An operator's console of about 25 kg hangs on an arm that swings in front of a grinding machine, and this is the arm's rising part; allow another 300 N for someone leaning on the console, whose edge can stand 350 outside the arm's upright. From the hinge axis and the top of the hinge bracket, it starts at a hub with a flat face 38 out, 93 wide and from 10 to 155 high, where cables leave through a 25 mm hole at 75, and it ends at an upright 80 mm square tube with 4 mm wall, whose centre line stands 635 out and is to be met at 325 high. Coolant splashes it, a cable bundle of about 13 mm must run on inside, and 60 are made a year.

Stock square tube answers nearly everything: it hides the cables, resists twisting by an offset console, and needs only two saw cuts. I take 80 × 80 × 4 in S235, the same section as the upright, so that both meet in a plain mitre with matching walls. On the hub's 93 wide face it leaves about 6 on each side for the weld.

Rising at 23°, it covers 28 to 115 on that face, so the cable hole opens inside it. The hub's end is cut upright.

The load is 245 + 300 = 545 N. Even with all of it at the console's edge, 597 + 350 = 947 from the hub, a section modulus of 28 300 mm³ gives 18 MPa, and the tube's end sinks by less than 0.4 mm. A thinner wall would carry it too, but would weld less easily to the solid hub.

CAD program (OpenSCAD, mm):

```openscad
// Arm tube.

$fn = 96;

ARM_REACH = 635;
ARM_TUBE = 80;
ARM_WALL = 4;
ARM_ROOT = 55;
ARM_RISE = 23;
ARM_FLAT = 38;

ARM_KNEE = [ARM_REACH, 0, ARM_ROOT + ARM_REACH * tan(ARM_RISE)];
ARM_MITRE = (90 - ARM_RISE) / 2;
CUTTER = 4 * ARM_TUBE;

module oblong(width, height, radius) {
    offset(r = radius)
        square([width - 2 * radius, height - 2 * radius], center = true);
}

// A square tube along X, centred on the axis.
module box_tube(width, height, wall, start, end) {
    translate([start, 0, 0])
        rotate([90, 0, 90])
            linear_extrude(height = end - start)
                difference() {
                    oblong(width, height, 1.5 * wall);
                    oblong(width - 2 * wall, height - 2 * wall, wall / 2);
                }
}

difference() {
    translate(ARM_KNEE)
        rotate([0, -ARM_RISE, 0])
            box_tube(ARM_TUBE, ARM_TUBE, ARM_WALL, -ARM_REACH - 100, ARM_TUBE);

    // Mitre at the knee
    translate(ARM_KNEE)
        rotate([0, ARM_MITRE, 0])
            translate([-CUTTER / 2, -CUTTER / 2, 0])
                cube(CUTTER);

    // Upright flat at the root
    translate([ARM_FLAT - CUTTER, -CUTTER / 2, -CUTTER / 2])
        cube(CUTTER);
}
```
